80 a year, four per robot: the ears by which a hinged front carrier hangs on its two pivots.

Zero is the pivot, a 12 mm shoulder screw that runs crosswise. The carrier's main bar is a 30 × 30 mm square tube, parallel to it, its middle 68 mm forward and 38 mm below. At each pivot two ears stand 40 mm apart, one on each side of a fixed bearing sleeve, and turn with the bar from 3° down to 30° up.

Worst case: the raised carrier runs onto a bank and lands on its stop, 30° up. If one side takes it all, each ear there is pulled forward with 2.3 kN and sideways to that, in height, with 0.4 kN.

Behind the pivot there are 50 mm of room before the chassis. The place is muddy and gets hosed.

At the stop, 30° up, the bar stands almost level with the pin, so the ear is mainly a link in tension. The joint lies a little to one side of that line, so it must take some bending as well as pull.

A flat plate of S235, 5 mm thick and laser cut, is notched over the tube's upper rear corner. It lies along 27 mm of the top and 27 mm of the back, two weld runs at a right angle, which resist the turning far better than one. Where it meets the bar's back the plate is 43 mm deep, and pull and bending together stay under 30 MPa.

The hole is 12.3 mm, clearance for the screw; the turning happens in the fixed sleeve. It bears 2,300 / (12 × 5) = 38 MPa. The head reaches only 18 mm behind the pin, with corners of 15 mm radius, so it swings freely. The profile has no hand: the same piece serves all four places. It is powder coated with the carrier.

The part in CadQuery (millimetres):

```python
"""Carrier ear, laid flat. The pivot is at the origin, forward is -x, and height (BAR_Z and z below) runs along +y."""

import cadquery as cq

MID = 30
LUG_T = 5
PORTAL_X = -740
CARRIER_Z = 345
CROSSBAR_AT = (-808, 307)

BAR_X, BAR_Z = CROSSBAR_AT[0] - PORTAL_X, CROSSBAR_AT[1] - CARRIER_Z  # the crossbar, from the carrier's pivot

x, z = BAR_X + MID / 2, BAR_Z + MID / 2

result = (
    cq.Workplane("XY")
    .polyline([(x, z - 27), (x, z), (x - 27, z), (-12, 18), (18, 18), (18, -16)])
    .close()
    .extrude(LUG_T)
    .edges("|Z")
    .edges(">X or >Y")
    .fillet(15)
    .faces(">Z")
    .workplane(origin=(0, 0, LUG_T))
    .hole(12.3)
)
```
